Between a household robot's push button and the small switch on its circuit board, this piece passes on the finger's push and protects the switch from a hard one. Taking the top of the switch's plunger at rest as zero, the button's round stem ends 3 mm above it and is 3.0 mm across there, widening slightly upwards; the plunger is 3.5 mm across, trips at 1.6 N and moves 0.25 mm. The button travels 1 mm to a hard stop, the switch should never see more than 15 N, and the piece moves in a slot 8.2 mm wide; the yearly need is 50,000.

The button moves 1 mm and the switch only 0.25, so something must give by 0.75 mm. A rigid tip would put the whole finger force on the switch.

I make the piece a silicone plug of 40 Shore A, 5 mm across at its tip, with 3 mm of solid rubber between stem and plunger. I estimate its stiffness at 10 N/mm. The switch then trips after 0.16 + 0.25 = 0.4 mm, and at the hard stop it carries about 0.75 × 10 = 7.5 N, half the limit.

A 3 mm deep sleeve above the tip grips the stem. Its bore is 2.9 mm at the bottom, 0.1 under the stem, so it holds by its own stretch. A chamfer at the mouth starts the stem. The outside widens to 5.2 mm at the sleeve's end, which clears the slot and lets the pressed piece leave its mould.

CAD program (CadQuery, mm):

```python
"""Button cap."""

import math
import cadquery as cq

DRAFT = 1
SLIGHT = 0.6
LEAD_IN = 0.3  # chamfer at the mouth of each seat
BUTTON_STEM = 3
CAP_D, CAP_TIP, CAP_SLEEVE = 5, 3, 3  # a soft tip of about 10 N/mm takes the button's overtravel


def tan(angle):
    return math.tan(math.radians(angle))


def turned(points):
    """A profile of (r, z) revolved about z, with its seam toward the rear."""
    plane = cq.Plane(origin=(0, 0, 0), xDir=(0, -1, 0), normal=(-1, 0, 0))
    return cq.Workplane(plane).polyline(points).close().revolve(360, (0, 0, 0), (0, 1, 0))


def peg(d, root, tip, taper=SLIGHT):
    """A round boss or core pin, d across at its tip."""
    return turned([(0, root), (d / 2 + abs(tip - root) * tan(taper), root), (d / 2, tip), (0, tip)])


def lead_in(d, mouth, way, size=LEAD_IN):
    """The chamfer of a hole that runs from its mouth up (1) or down (-1)."""
    return turned([(0, mouth - way * 0.1), (d / 2 + size + 0.1, mouth - way * 0.1), (d / 2 - 0.1, mouth + way * (size + 0.1)), (0, mouth + way * (size + 0.1))])


cap = (
    peg(CAP_D, CAP_TIP + CAP_SLEEVE, 0, DRAFT)
    .cut(peg(BUTTON_STEM - 0.1, CAP_TIP + CAP_SLEEVE + 1, CAP_TIP))
    .cut(lead_in(BUTTON_STEM, CAP_TIP + CAP_SLEEVE, -1))
)

result = cap
```
